Inside a welded steel robot hull, this cross wall ties the sides, floor and top rim together, yet the drives and electronics must pass through it during assembly. From the hull's centre line and the floor's upper face, the side walls are at ±182.5 mm with slots for 20 x 2.5 mm at heights 42.5 and 182.5, the floor has like slots at ±120 (all these sheets are 2.5 mm thick), and the rim, a bar 24 x 2.5 mm to be welded along the top, lies at 237 and brings down 500 N of spread load, 1,000 N in a jolt. Through it go 80 mm square motors centred at ±115 and height 59.5, a gearbox 106.5 mm wide between heights 16.5 and 126.5, and a loaded shelf 300 mm wide reaching up to 189, while a cable grommet for a 32 mm hole sits at +134, height 214.5; 100 a year.

So much has to pass that the wall becomes a ring. I laser-cut it from 2.5 mm S235 and weld it in. The window is 318 mm wide, which leaves 4 mm beside the motors, and its sill is at 14.5 mm, 2 mm under the gearbox. Its top is at 222.5, but steps down to 190.5 beside the grommet so that the hole has metal all round.

The top strip is 14.5 mm deep and works with the welded rim bar as a T, with a section modulus of about 183 mm³. With its ends held by the sides of the ring, 1,000 N spread over 318 mm gives 1,000 x 318 / 12 / 183 = 145 MPa, under the steel's 235.

Six 20 mm tabs enter the slots and square the hull before welding. They end flush outside and are ground with the seams.

The part in FreeCAD (millimetres):

```python
"""Rear bulkhead. A ring that the drives and the shelf pass through.

y runs across the hull from its centre line and z up from the ground, drawn here along the sketch's x and y; the floor's upper face is at z = 77.5.
"""

import FreeCAD as App
import Part
from FreeCAD import Vector

HULL_W = 370
SHEET_T = 2.5
HULL_TOP = 317
CLEARANCE = 75
HULL_IN, FLOOR_Z = HULL_W / 2 - SHEET_T, CLEARANCE + SHEET_T
WINDOW_W = 316
RING_Z = (92, 300)
TAB_L, WALL_TABS, FLOOR_TABS = 20, (120, 260), (-120, 120)  # the bulkheads' tabs square the hull; they are welded shut and ground flush
GROMMET_AT = (134, 292)
GROMMET_HOLE = 32


def rounded(points, radius):
    outline = Part.makePolygon([Vector(x, y, 0) for x, y in points + points[:1]])
    prism = Part.Face(outline).extrude(Vector(0, 0, SHEET_T))
    corners = [e for e in prism.Edges if e.BoundBox.ZLength > SHEET_T / 2]
    return prism.makeFillet(radius, corners)


def bulkhead_outline():
    """Across the hull (y, z), with its tabs and the harness's hole."""
    sheet = Part.makeBox(2 * HULL_IN, HULL_TOP - SHEET_T - FLOOR_Z, SHEET_T, Vector(-HULL_IN, FLOOR_Z, 0))
    tabs = [Part.makeBox(HULL_W, TAB_L, SHEET_T, Vector(-HULL_W / 2, z - TAB_L / 2, 0)) for z in WALL_TABS]
    tabs += [Part.makeBox(TAB_L, 2 * SHEET_T, SHEET_T, Vector(y - TAB_L / 2, FLOOR_Z - SHEET_T, 0)) for y in FLOOR_TABS]
    hole = Part.makeCylinder(GROMMET_HOLE / 2, SHEET_T, Vector(*GROMMET_AT, 0))
    return sheet.multiFuse(tabs).removeSplitter().cut(hole)


half, (low, high), (y, z) = WINDOW_W / 2 + 1, RING_Z, (GROMMET_AT[0] - 26, GROMMET_AT[1] - 24)
window = rounded([(-half, low), (half, low), (half, z), (y, z), (y, high), (-half, high)], 6)

result = bulkhead_outline().cut(window)
Part.show(result)
```
